- Hides and shields the chassis edge of a wheeled restaurant robot, below its skirt.
- Datum: floor, under the middle of the drive axle; y rearward.
- It rests on a steel plate whose top is at z = 72. The plate's rounded outline spans x ±238, y −250 to 246; at the front a nose, 164 wide, runs on to y = −259. M4 threads at (±210, −120) and (±152, 193).
- Hexagon posts, 10 across flats, rise from the plate at (±152, −188) and (±132, 200).
- It is lowered over the finished chassis: wheel ends at x ±218 for y ±76; batteries ±92 wide back to y = 226; decks ±168 wide at y ±80, narrowing to ±132 at y ±124 and to ±52 at y = −195.
- A bumper, 248 wide, fills the front. Pushed in, its ends reach y = −213.
- The skirt's inner face, from z = 66 up: x ±255, y −270 to 257.
- Keep 20 off the floor. Kicks, mop water. 200 a year.

A shallow tray turned upside down is a natural vacuum-formed part, and at 200 a year one forming tool is enough. ABS takes kicks and mop water and can be painted to match the skirt.

The wall is 3 mm. The top lies on the steel plate, and the sides drop to 26 mm above the floor. They lean 2° so that the part leaves its tool, and the upper edge is rounded to 6 mm. At its foot the cover is 492 mm wide; it rises 9 mm inside the skirt, so no gap shows from the side.

After forming, a router opens the top. The large opening follows the chassis: 444 mm wide at the wheels, narrower at the batteries and at the front. What remains is a rim that carries four 4.5 mm screw holes. Holes of 13 mm pass the posts, which are 11.5 mm over their corners. At the front a gap of 252 mm, cut back to y = −200, leaves the bumper free through its whole stroke.

The model, in FreeCAD:

```python
"""Base cover."""

import math

import FreeCAD as App
import Part
from FreeCAD import Vector

WALL = 3
DRAFT = 1.5
FOOT = (246, 258, 254, 2.45)
PLATE_Z = 68
PLATE_T = 4
FLOOR_Z = PLATE_Z + PLATE_T
SKIRT_POSTS = [(s * x, y) for s in (-1, 1) for x, y in ((152, -188), (132, 200))]
WELL = ((85, -234), (132, -212), (132, -164), (190, -160), (197, -110), (222, -85), (222, 85), (187, 168), (116, 183), (100, 229))  # half of the opening that passes over the chassis
COVER_Z, COVER_TOP, COVER_EDGE, COVER_GAP = 26, FLOOR_Z + WALL, 6, 126
COVER_SCREWS, POST_HOLE = [(s * x, y) for s in (-1, 1) for x, y in ((210, -120), (152, 193))], 13
CLEAR = {3: 3.4, 4: 4.5, 5: 5.5, 6: 6.6, 8: 9}
CUT_HEIGHT = 100


def sin(degrees):
    return math.sin(math.radians(degrees))


def cos(degrees):
    return math.cos(math.radians(degrees))


def clamped_spline(points, start, end):
    """A smooth cubic through the points at the parameters 0, 1, 2..., with the given end derivatives."""
    last = len(points) - 1
    slopes, weights = [start], [0]
    for k in range(1, last):
        weight = 1 / (4 - weights[-1])
        slopes.append(((points[k + 1] - points[k - 1]) * 3 - slopes[-1]) * weight)
        weights.append(weight)
    slopes.append(end)
    for k in range(last - 1, 0, -1):
        slopes[k] = slopes[k] - slopes[k + 1] * weights[k]
    poles = [p + m * (t / 3) for p, m in zip(points, slopes) for t in (-1, 0, 1)][1:-1]
    curve = Part.BSplineCurve()
    curve.buildFromPolesMultsKnots(poles, [4] + [3] * (last - 1) + [4], [float(k) for k in range(last + 1)], False, 3)
    return curve.toShape()


def arch(half, high, n, draft=DRAFT):
    """Half a section as a spline from +half over the crown to -half; n is 2 for an ellipse and more for a fuller shape."""
    lean = math.tan(math.radians(draft)) * abs(high)
    turns = [k * 180 / 400 for k in range(401)]
    rise = [abs(sin(t)) ** (2 / n) if 0 < t < 180 else 0 for t in turns]
    fine = [((half - lean * r) * math.copysign(abs(cos(t)) ** (2 / n), cos(t)), high * r) for t, r in zip(turns, rise)]
    run = [0]
    for a, b in zip(fine, fine[1:]):
        run.append(run[-1] + math.dist(a, b))
    points = []
    for k in range(17):
        s = run[-1] * k / 16
        i = min(sum(r <= s for r in run), 400) - 1
        share = (s - run[i]) / (run[i + 1] - run[i])
        points.append(Vector(*(u + (v - u) * share for u, v in zip(fine[i], fine[i + 1])), 0))
    ways = [Vector(-lean, way * high, 0).normalize() * (run[-1] / 16) for way in (1, -1)]
    return clamped_spline(points, *ways)


def girth(section, depth, draft=DRAFT):
    """The level outline that lies depth inside a section."""
    half, front, back, n = section
    edges = []
    for high in (back, -front):
        bow = arch(half, high, n, draft)
        points = [Vector(half - depth, 0, 0)]
        for k in range(1, 32):
            spot = bow.getParameterByLength(bow.Length * k / 32)
            inward = Vector(0, 0, 1).cross(bow.tangentAt(spot)) * math.copysign(1, high)
            points.append(bow.valueAt(spot) + inward * depth)
        points.append(Vector(depth - half, 0, 0))
        curve = Part.BSplineCurve()
        curve.interpolate(points)
        edges.append(curve.toShape())
    return Part.Wire(edges)


def rounded_outline(corners, radius):
    corners = [Vector(x, y, 0) for x, y in corners]
    arcs = []
    for k, corner in enumerate(corners):
        u = (corners[k - 1] - corner).normalize()
        v = (corners[(k + 1) % len(corners)] - corner).normalize()
        half = u.getAngle(v) / 2
        reach = radius / math.tan(half)
        middle = corner + (u + v).normalize() * (radius / math.sin(half) - radius)
        arcs.append((corner + u * reach, middle, corner + v * reach))
    edges = []
    for k, arc in enumerate(arcs):
        edges.append(Part.LineSegment(arcs[k - 1][2], arc[0]).toShape())
        edges.append(Part.Arc(*arc).toShape())
    return Part.Face(Part.Wire(edges))


def well():
    return rounded_outline([*WELL, *((-x, y) for x, y in WELL[::-1])], 12)


def holes(points, d):
    """Round cutters at the points, to be cut through the cover."""
    return [Part.makeCylinder(d / 2, CUT_HEIGHT, Vector(x, y, 0)) for x, y in points]


def base_body(depth, low):
    """The base cover's shape, depth under its skin."""
    outlines = [girth(FOOT, depth + (z - COVER_Z) * sin(2), 0).translated(Vector(0, 0, z)) for z in (low, COVER_TOP - depth)]
    body = Part.makeLoft(outlines, True, True)
    top = max(body.Faces, key=lambda f: f.CenterOfMass.z)
    return body.makeFillet(COVER_EDGE - depth, top.Edges)


part = base_body(0, COVER_Z).cut(base_body(WALL, COVER_Z - 5))
part = part.cut([
    well().extrude(Vector(0, 0, CUT_HEIGHT)),
    *holes(SKIRT_POSTS, POST_HOLE),
    *holes(COVER_SCREWS, CLEAR[4]),
    Part.makeBox(2 * COVER_GAP, 120, CUT_HEIGHT, Vector(-COVER_GAP, -260 - 120 / 2, 0)),
])

result = part
Part.show(result)
```
